Four cables, two of 4 mm and two of 4.5 mm, run through a hollow shaft that spins at 2,100 rpm. They must never touch it. The shaft's bore is 18 mm. The protection turns slowly with the robot's forearm, half a turn each way: its front end is held in a 16.03 mm bore, 8 mm deep, and its rear end runs in a 16.3 mm nylon bore that ends 229 mm behind the front end. The free length between the two supports is 216 mm. While they twist, the cables may press sideways with 20 N. One goes into each of 200 arms a year.

A thin tube has to stay clear of a spinning shaft with just 1 mm of air round it, so stiffness decides. I use precision steel tube, 16 mm outside with a 1 mm wall, sawn to 228.5 mm, half a millimetre short of the nylon bore's end, and blackened.

With 20 N in the middle of 216 mm, steel of this section (1,330 mm⁴) bends by 0.015 mm. A nylon tube of the same size, at 1,500 N/mm², would bend by 2 mm and rub on the shaft.

The 14 mm bore holds the four cables in two pairs, with some room to shift as they twist. A thicker wall would take that room and gain nothing. The outside is the tube's drawn surface, which the mill holds to ±0.08 mm. It runs in the nylon bore without machining, but a tube of 16.08 mm is 0.05 mm too big for the front bore, where it is glued. So the front 10 mm is measured, and polished down to 16.00 mm if it is over that. The model keeps a plain 16 mm outside, and calls for this in a note beside it. The piece needs no holes or steps. But with plain saw cuts the twisting cables would leave the tube over a sharp inner edge, which would cut into their insulation. So both ends are deburred and their inner edges rounded to 0.5 mm, half the wall, before the tube is blackened.

The model, in OpenSCAD:

```openscad
// Cable liner.

$fn = 96;

SW20_OUT_Z = 19;  // output face of the strain wave reducer, above the input side of its flange
ELBOW_BACK = -70;
ELBOW_NOSE = 100;
REAR_PLATE_T = 10;
LINER_D = 16;  // as the mill draws it; the front 10 mm is measured, and polished down to 16.00 if it is over that
LINER_WALL = 1;
LINER_EDGE_R = 0.5;  // of the inner edges, where the cables leave; rounded before blackening
LINER_END = 21.5;
J4_OUT_Y = ELBOW_NOSE + SW20_OUT_Z;
TUBE_FLOOR = 8;
LINER_L = J4_OUT_Y + TUBE_FLOOR - ELBOW_BACK + REAR_PLATE_T + LINER_END;
bore = LINER_D - 2 * LINER_WALL;
outside = LINER_D;
width = LINER_L;

function arc(centre, r, from, to, steps = 16) =
    [for (i = [0 : steps]) let (a = from + (to - from) * i / steps)
        centre + r * [cos(a), sin(a)]];

module ring() {
    rotate_extrude()
        polygon(concat(
            arc([bore / 2 + LINER_EDGE_R, LINER_EDGE_R], LINER_EDGE_R, 180, 270),
            [[outside / 2, 0], [outside / 2, width]],
            arc([bore / 2 + LINER_EDGE_R, width - LINER_EDGE_R], LINER_EDGE_R, 90, 180)
        ));
}

ring();
```
